All leads of a lifting axis end at one panel, where a fitter can unplug them. It sits on the outside of a sloping gusset. Datum: the arm's centre line (x, rearward) and the gusset's base (z).
- Gusset: flat, its upper edge falling from (109, 281) to (374, 66). M5 threads at (195, 25), (195, 150) and (363, 35).
- Motor leads arrive through a window in the gusset: an M20 power socket at (261, 40) and an M12 encoder socket at (330, 40), both facing outward.
- Three M12 fittings, for switches, air and tool, stand at z = 90, 120 and 150, 35 mm out from the gusset. Their leads come from the front and their plugs from the rear. Nuts are 18 mm across flats.
- A pull of 100 N on any plug must not bend it.
- Room: 60 mm out from the gusset.
- 200 a year.

Two sockets face outward and three fittings face rearward, so the panel is an angle: one flat against the gusset and one flange standing out at its front edge. A single bend in 3 mm S235 sheet makes it.

The flat is 210 mm long and 155 mm high, and its upper rear corner is cut off parallel to the gusset's slope, so nothing sticks out above it. It has a 20.5 mm hole for power and a 12.5 mm hole for the encoder, both over the window.

The flange is 48 mm deep. With the fittings 35 mm out, 13 mm is left beyond their centres for nuts with a 10.4 mm corner radius. A 100 N pull on one fitting, taken by a strip only 30 mm wide, gives 100 × 32 / (30 × 3² / 6) = 71 MPa at the bend, well below yield. The sheet is laser-cut, tumbled and zinc-plated.

The part in CadQuery (millimetres):

```python
"""Connector plate. The motor's sockets stand in its flat; those of switches, air and tool in its flange, with their backs toward their leads."""

import cadquery as cq

CLEAR = {4: 4.5, 5: 5.5, 6: 6.6, 8: 9, 10: 11}
RAM = 110
BACK = 101
BOX_W = 230
SIDE_T = 20
GUSSET_T = 12
SIDE_IN = BOX_W / 2 - SIDE_T
SIDE_OUT = SIDE_IN + GUSSET_T
PLATE_T = 12
REDUCER_L = 125
POWER_AT = 23
ENCODER_AT = 92
SHEET = 3
SWITCH_L = 60
SWITCH_GAP = 2
SWITCH_PLUG_AT = 5
FLAG_RISE = 20
PANEL_FROM, PANEL_TO, PANEL_LOW, PANEL_HIGH, PANEL_CORNER, PANEL_FLANGE = 160, 370, 10, 165, (127, 103), 48
PANEL_HOLES = [(195, 25), (195, 150), (363, 35)]
PORT_Y = RAM / 2 + FLAG_RISE + SWITCH_GAP + SWITCH_L + SWITCH_PLUG_AT  # the sockets in its flange stand in line with the switches' leads
SWITCH_PORT, AIR_PORT, TOOL_PORT = 90, 120, 150
POWER_PORT, ENCODER_PORT = [(BACK + PLATE_T + REDUCER_L + z, 40) for z in (POWER_AT, ENCODER_AT)]  # over the gusset's window
SOCKET_D = 12
POWER_SOCKET_D = 20
SOCKET_PLAY = 0.5


def angle_section(height, foot, plane):
    """An upright on y = 0 with its foot toward +y, bent with an inside radius of one thickness."""
    return (
        plane.moveTo(0, height)
        .lineTo(0, 2 * SHEET)
        .tangentArcPoint((2 * SHEET, 0), relative=False)
        .lineTo(foot, 0)
        .lineTo(foot, SHEET)
        .lineTo(2 * SHEET, SHEET)
        .tangentArcPoint((SHEET, 2 * SHEET), relative=False)
        .lineTo(SHEET, height)
        .close()
    )


def on_panel(x, z):
    """A place on the far gusset, in the connector plate's own x (up) and y (rearward)."""
    return z, x - PANEL_FROM


PANEL_OPENINGS = [(SOCKET_D + SOCKET_PLAY, on_panel(*ENCODER_PORT)), (POWER_SOCKET_D + SOCKET_PLAY, on_panel(*POWER_PORT)),
                  *((CLEAR[5], on_panel(*place)) for place in PANEL_HOLES)]
PANEL_SLOPE = [on_panel(PANEL_TO - PANEL_CORNER[0], PANEL_HIGH), on_panel(PANEL_TO, PANEL_HIGH - PANEL_CORNER[1])]
FLANGE_PORTS = [(z, PORT_Y - SIDE_OUT) for z in (SWITCH_PORT, AIR_PORT, TOOL_PORT)]

plate = angle_section(
    PANEL_FLANGE, PANEL_TO - PANEL_FROM, cq.Workplane("YZ").workplane(offset=PANEL_LOW)
).extrude(PANEL_HIGH - PANEL_LOW)
plate = plate.cut(
    cq.Workplane("XY").polyline([*PANEL_SLOPE, on_panel(PANEL_TO, PANEL_HIGH)]).close().extrude(SHEET)
)
for d, place in PANEL_OPENINGS:
    plate = plate.cut(cq.Workplane("XY").moveTo(*place).circle(d / 2).extrude(SHEET))
plate = plate.cut(
    cq.Workplane("XZ").pushPoints(FLANGE_PORTS).circle((SOCKET_D + SOCKET_PLAY) / 2).extrude(-SHEET)
)

result = plate
```
